A mobile robot's emergency stop button sits in its side wall, and it needs a housing that sinks it until the head stands only 4 mm proud. The surround must be yellow.

The button mounts in a 19 mm hole with a nut behind. Its head is 40 mm across and 9 mm thick, its top is 20 mm above the mounting face, it latches 4 mm lower when pressed, and it is twisted by the fingers to release it. The wall is 1.5 mm sheet with a 60.6 mm hole and four 3.4 mm holes on a 52 mm square round the same centre. Screws go in from outside.

Behind the wall the housing has 23 mm before it meets a tyre, 36 mm below the button's axis and 35 mm above it. The tyre's top is 27 mm below that axis, so the button's nut and back pass over it. A shoe may kick the button with 250 N. Dry indoor use; 200 robots a year with one each.

With the head 20 mm tall and 4 mm proud of a 1.5 mm wall, the seat lies 14.5 mm behind the wall's inner face. A 3 mm floor makes the cup 17.5 mm deep, 5.5 mm short of the tyre.

The body is a 64 mm square with 6 mm corners, which fits between the limits above and below and leaves solid corners for the screws. The pilots are 2.3 mm and 13 mm deep. A kick pulls the cup away from the wall, 250 / 4 = 63 N a screw. A 60 mm spigot, as thick as the sheet, centres the cup and ends flush outside.

The cavity is 56 mm wide right down to its floor, and is meant for a button with a 30 mm head. The latched head is flush with the wall, and one of 40 mm would leave fingertips some 12 mm thick only (56 - 40) / 2 = 8 mm, too little to twist it free. So a button of the same height and stroke with a 30 mm head is asked of the button's designer, and the cup must not be fitted with the 40 mm one. The smaller head leaves (56 - 30) / 2 = 13 mm all the way down, where a cavity that narrowed to 46 mm at its floor would leave 10 mm at the head's underside. The body's sides keep 4 mm of wall. The cavity opens upward when the floor lies on the print bed, so it needs no supports. Yellow PETG gives the colour without paint, and it is tough enough not to shatter under a shoe.

The model, in build123d:

```python
"""Stop cup. Yellow seat of the stop button, screwed behind the right wall with its spigot flush outside. Z runs outward along the button's axis, from the wall's inner face"""

from build123d import *

SHELL_T = 1.5
LEAD_IN = 0.5
FLOOR_PILOT = 2.3
STOP_D = 19
STOP_H = 20
STOP_PROUD = 4
CUP_W = 64
CUP_R = 6
CUP_FLOOR = 3
CUP_BASE = 56  # as wide as the mouth, so that fingertips reach round a latched 30 mm head
CUP_MOUTH = 56
CUP_SPIGOT = 60
CUP_DEPTH = STOP_H - STOP_PROUD - SHELL_T  # from the wall's inner face to the button's seat
CUP_BORE, CUP_HOLES, CUP_PILOT_DEPTH = STOP_D + 0.4, (52, 52), 13
UP = (Align.CENTER, Align.CENTER, Align.MIN)


def grid(size, centre=(0, 0)):
    return [(centre[0] + i * size[0] / 2, centre[1] + j * size[1] / 2) for i in (-1, 1) for j in (-1, 1)]


def turned(*profile):
    """The half section of a round piece, from (diameter, z) corners."""
    with BuildSketch(Plane.XZ) as section:
        with BuildLine():
            Polyline(*[(d / 2, z) for d, z in profile], close=True)
        make_face()
    return section.sketch


with BuildPart() as cup:
    with BuildSketch():
        RectangleRounded(CUP_W, CUP_W, CUP_R)
    extrude(amount=-CUP_DEPTH - CUP_FLOOR)
    Cylinder(CUP_SPIGOT / 2, SHELL_T, align=UP)
    chamfer(cup.edges().sort_by(Axis.Z)[-1], LEAD_IN)
    revolve(turned((0, -CUP_DEPTH), (CUP_BASE, -CUP_DEPTH), (CUP_MOUTH, SHELL_T), (0, SHELL_T)), Axis.Z, mode=Mode.SUBTRACT)
    Hole(CUP_BORE / 2)
    with Locations(*grid(CUP_HOLES)):
        Hole(FLOOR_PILOT / 2, CUP_PILOT_DEPTH)

result = cup.part
```
